A film stretcher senses tension with a swinging idler roller, carried at each end by one of these arms. The arm joins a 12 mm steel pivot rod to the idler's axle, 55 mm away and parallel to it, which is 10 mm across at its end and has an M6 thread there; the film turns back round the idler at up to 80 N, so each arm takes 80 N square to its length. The rod must turn with both arms, which have to stay parallel; with two to a machine, 600 are needed a year.

Each arm is a short lever loaded in its own plane: 80 N × 55 mm is 4.4 N m. A flat strip 24 mm wide and 5 mm thick sees about 11 MPa across the rod's hole, so stiffness is ample.

The rod is steel and must not slip in the arms, so the arms are welded to it, which settles S235. They are laser-cut and coated together with the rod. A clamped or keyed joint would add parts and play.

The outline is the simplest that surrounds both holes, 79 mm long with fully rounded ends, so no corner catches the film. The 12.3 mm hole slips over the rod and lets both arms be lined up in a jig before welding. The 6.6 mm hole passes the M6 screw, and the axle's end bears on the flat of the arm around it.

The model, in build123d:

```python
"""Dancer arm."""

from math import acos, sin, tan
from build123d import *

X, Y, Z = Vector(1, 0, 0), Vector(0, 1, 0), Vector(0, 0, 1)
CUT = Mode.SUBTRACT
CLEAR = {3: 3.4, 4: 4.5, 5: 5.5, 6: 6.6, 8: 9, 10: 11, 12: 13, 16: 17.5}


def at(point, axis=Z, across=None):
    return Plane(origin=point, z_dir=axis, x_dir=across).location


def outline(axis, level, corners):
    """A sketch square to an axis, through corners in the other two coordinates. A third number rounds a corner."""
    k = "xyz".index(axis)
    points, turns = [Vector(*c[:k], level, *c[k:2]) for c in corners], []
    for a, b, c, corner in zip(points[-1:] + points, points, points[1:] + points[:1], corners):
        back, on, radius = (a - b).normalized(), (c - b).normalized(), sum(corner[2:])
        half = acos(max(back.dot(on), -1)) / 2
        turns.append([b + back * (radius / tan(half)), b + (back + on).normalized() * (radius / sin(half) - radius), b + on * (radius / tan(half))] if radius else [b])
    edges = []
    for turn, following in zip(turns, turns[1:] + turns[:1]):
        edges += [Edge.make_three_point_arc(*turn)] if len(turn) > 1 else []
        edges += [Edge.make_line(turn[-1], following[0])] if (turn[-1] - following[0]).length > 1e-6 else []
    return Face(Wire(edges))


def oblong(a0, a1, b0, b1, radius=0):
    return [(a0, b0, radius), (a1, b0, radius), (a1, b1, radius), (a0, b1, radius)]


def slab(axis, start, end, corners, mode=Mode.ADD):
    extrude(outline(axis, start, corners), end - start, dir=(X, Y, Z)["xyz".index(axis)], mode=mode)


def holes(diameter, points, axis, depth):
    with Locations([at(p, axis) for p in points]):
        Cylinder(diameter / 2, depth, align=(Align.CENTER, Align.CENTER, Align.MIN), mode=CUT)


SHELF_T = 5
DANCER_ARM = 55
PIVOT_D = 12

with BuildPart() as part:
    slab("z", 0, SHELF_T, oblong(-12, DANCER_ARM + 12, -12, 12, 12))
    holes(PIVOT_D + 0.3, [(0, 0, 0)], Z, SHELF_T)
    holes(CLEAR[6], [(DANCER_ARM, 0, 0)], Z, SHELF_T)

result = part.part
```
